- Job: joins the right footplate to the ankle's fork and brings toe push-off back to it.
- Datum: the point under the ankle axis, on the leg's inner face. The user's foot lies inward.
- Fork, above: two M8 screws from below, 15 mm fore and aft, 5 mm outward; its foot reaches 27 mm fore and aft and 17 outward.
- Footplate, above: M4 threads 18 mm fore and aft at 66 and 110 inward, and 157.5 forward at 70 and 90 inward.
- Toe block starts 166 mm forward, heel block 28 back. Both are 12 mm deep, and a flat tread is glued below, level with theirs.
- Push-off: 500 N upward, 196 mm forward, 80 inward.
- Thin sensor leads come from heel (85 inward) and toe (80 inward) to a 6 mm hole 8 mm outward.
- Wet floors, grit. 40 a year.

A thin footplate alone would bend under push-off, so the carrier grows a keel forward to the toe block. It is milled from 7075 plate, 12 mm thick to sit level with the blocks, and anodised.

The keel is 48 mm wide at its root and 34 at the tip, because the moment falls toward the toe. At the root, 500 N × 169 mm on about 1050 mm³, lead groove deducted, gives 80 MPa. Radii of 12 and 30 mm lead it into the body.

The body is 54.5 mm long fore and aft and reaches 122 mm inward, under the user's weight. All screws are countersunk from below, so the tread lies flat over them. Grooves 6 mm wide and 4 deep take the sensor leads, which the tread then covers.

The part in CadQuery (millimetres):

```python
"""Right sole carrier.

The origin is under the ankle axis, on the leg's inner face, level with the carrier's underside. X points rearward, Y outward, Z up.
The sizes below count forward as positive, as on the left foot; the part is mirrored from them.
"""

import cadquery as cq

CLEAR = {4: 4.5, 8: 9}
SINK = 2.24  # ISO 10642 head over thread diameter
ROLL_PIVOT = (-46, 5)
EAR_R = 12
EAR_T = 9
EAR_PLAY = 0.25
LUG_HALF = 18
FOOT_WAY_D = 6
FOOT_WAY_Z = 8
CARRIER_T = 12
CARRIER_IN = -122
KEEL_Y, KEEL_END, KEEL_HALF, KEEL_FILLETS = -80, 165.5, (24, 17), (12, 30)  # the carrier reaches on to the toe rocker
CARRIER_SCREWS = [(x, z) for x in (-18, 18) for z in (-66, -110)] + [(KEEL_END - 8, KEEL_Y + z) for z in (-10, 10)]
CLEVIS_SCREW_X, LEAD_WAY = 15, (6, 4)  # the sensors' leads lie in grooves over the treads: width, depth
HEEL_Y = -85

FOOT_REACH = LUG_HALF + EAR_PLAY + EAR_T
CLEVIS_SCREWS = [(s * CLEVIS_SCREW_X, ROLL_PIVOT[1]) for s in (1, -1)]

# The underside seen from below: local x points forward, y outward
UNDERSIDE = cq.Plane(origin=(0, 0, 0), xDir=(-1, 0, 0), normal=(0, 0, -1))


def carrier_outline():
    """The corners, each with its radius."""
    (root, tip), outer = KEEL_HALF, ROLL_PIVOT[1] + EAR_R
    keel = [(FOOT_REACH, KEEL_Y - root, KEEL_FILLETS[0]), (KEEL_END, KEEL_Y - tip, 3), (KEEL_END, KEEL_Y + tip, 3),
            (FOOT_REACH, KEEL_Y + root, KEEL_FILLETS[1])]
    return [(FOOT_REACH, outer, 2), (-FOOT_REACH, outer, 2), (-FOOT_REACH, CARRIER_IN, 8), (FOOT_REACH, CARRIER_IN, 4), *keel]


def carrier_blank():
    half, depth = LEAD_WAY[0] / 2, LEAD_WAY[1]
    corners = carrier_outline()
    body = cq.Workplane(UNDERSIDE).polyline([(x, y) for x, y, r in corners]).close().extrude(-CARRIER_T)
    for x, y, r in corners:
        body = body.edges(cq.selectors.NearestToPointSelector((-x, y, CARRIER_T / 2))).fillet(r)

    for (x0, x1), (y0, y1) in (((-half, half), (HEEL_Y - half, FOOT_WAY_Z + half + 1)),
                               ((-2 * FOOT_REACH, half), (HEEL_Y - half, HEEL_Y + half)),
                               ((-half, 2 * KEEL_END), (KEEL_Y - half, KEEL_Y + half))):
        groove = (
            cq.Workplane(UNDERSIDE)
            .center((x0 + x1) / 2, (y0 + y1) / 2)
            .rect(x1 - x0, y1 - y0)
            .extrude(-depth)
            .edges("|Z")
            .fillet(half - 0.1)
        )
        body = body.cut(groove)
    return body


result = (
    carrier_blank()
    .copyWorkplane(cq.Workplane(UNDERSIDE))
    .pushPoints(CARRIER_SCREWS)
    .cskHole(CLEAR[4], 4 * SINK, 90, CARRIER_T)
    .copyWorkplane(cq.Workplane(UNDERSIDE))
    .pushPoints(CLEVIS_SCREWS)
    .cskHole(CLEAR[8], 8 * SINK, 90, CARRIER_T)
    .copyWorkplane(cq.Workplane(UNDERSIDE))
    .pushPoints([(0, FOOT_WAY_Z)])
    .hole(FOOT_WAY_D, CARRIER_T)
)
```
